A pool robot scrubs with two rollers, and we need the scrubbing surface that goes round each. Its owner must be able to change it by hand while the roller stays in the robot.

Datum: the roller's axis, and the inner end of its core. The core is a rigid tube, 50 mm outside, 118 long, with a wall of 2.4 mm at its ends and 3 in the middle. Flanges 59 mm across close both ends. Eight 3.5 mm holes are provided for fixing, in two rows 4.5 mm to either side of a line along the core, at 23, 47, 71 and 95 mm.

The floor lies 45 mm below the axis, and the robot's body leaves a radius of 48 mm. The roller turns at 73 rpm with 0.3 N m, both ways. It must sweep tiles, concrete and liner without scratching, and follow uneven ground. Pool chemicals, sand and sun. 120,000 a year.

To come off a roller that stays in place, the sleeve has to open. It is a soft tube 2.8 mm thick with one seam along it, and four studs on each side of the seam button into the core's holes. The end flanges keep it from sliding.

TPE of about 40 Shore A is soft enough for liners and for studs that pull through by hand. Studs, tube and fins are moulded as one piece.

There are 24 fins, 1.5 mm thick at the root and 0.8 at the tip, so that they bend along most of their length, and not chiefly at the root. They reach a radius of 47 mm: 2 mm past a level floor, and 1 mm clear of the body. Four slits divide each fin into five lengths, and each follows the ground on its own; a whole fin would be held up by one raised joint. The 2 mm let them follow hollows of up to that depth, and not only what stands up; with a radius of 45.3 mm they would reach 0.3 mm past a level floor, and miss any hollow deeper than that. The fins are straight and symmetrical, so they scrub alike both ways. Mould jaws draw out sideways, and the sleeve is peeled off its mandrel.

The part in build123d (millimetres):

```python
"""Brush sleeve. Open along one seam, so that it is unbuttoned from its core and changed with the roller in place."""

from math import radians, tan
from build123d import *

DRAFT = 0.7
SIDES = (1, -1)
BRUSH_R, FIN_T = 47, (1.5, 0.8)  # the fins reach 2 past a level floor, into hollows, and clear the body by 1
BRUSH_L = 118
FINS = 24
FIN_SLITS, FIN_SLIT_W, SLIT_W = (10.5, 38.5, 66.5, 94.5), 1.8, 1.2
CORE_D, CORE_WALL, SLEEVE_T = 50, 2.4, 2.8
SLEEVE_STUDS = [(s * 4.5, BRUSH_L / 2 + k * 12) for s in SIDES for k in (-3, -1, 1, 3)]  # beside its seam and along it: they button the sleeve to the core
STUD_D = 3.4  # shank of the studs, in the core's 3.5 mm holes


def lean(depth, draft=DRAFT):
    """How far a drafted face moves over that depth."""
    return abs(depth) * tan(radians(draft))


def turned(*profile):
    with BuildPart() as part:
        with BuildSketch(Plane.XZ):
            Polygon(*profile, align=None)
        revolve(axis=Axis.Z)
    return part.part


def stud(grip):
    """A pull-through plug of a soft piece, standing on z = 0, that grips a wall."""
    r = STUD_D / 2
    return turned((0, 0), (r, 0), (r, grip), (r + 0.6, grip), (r + 0.6, grip + 0.5), (r - 0.6, grip + 2.5), (0, grip + 2.5))


def stud_seats():
    """A plane on the core's outside for each stud of the sleeve; it faces inward."""
    return [Plane((CORE_D / 2, y, z), z_dir=(-1, 0, 0)) for y, z in SLEEVE_STUDS]


root, (thick, thin) = CORE_D / 2 + SLEEVE_T, FIN_T
with BuildPart() as sleeve:
    with BuildSketch():
        Circle(root)
        with PolarLocations(0, FINS, 180 / FINS):
            Polygon((root - 1, -thick / 2), (BRUSH_R, -thin / 2), (BRUSH_R, thin / 2), (root - 1, thick / 2), align=None)
        Circle(CORE_D / 2, mode=Mode.SUBTRACT)
        Rectangle(BRUSH_R, SLIT_W, align=(Align.MIN, Align.CENTER), mode=Mode.SUBTRACT)  # the seam
    extrude(amount=BRUSH_L)
    slit = [(root + 2.5, FIN_SLIT_W / 2 - lean(BRUSH_R - root)), (BRUSH_R + 1, FIN_SLIT_W / 2)]
    add([turned(*[(r, z - w) for r, w in slit], *[(r, z + w) for r, w in slit[::-1]]) for z in FIN_SLITS], mode=Mode.SUBTRACT)
    add([at * stud(CORE_WALL + 1.2) for at in stud_seats()])

result = sleeve.part
```
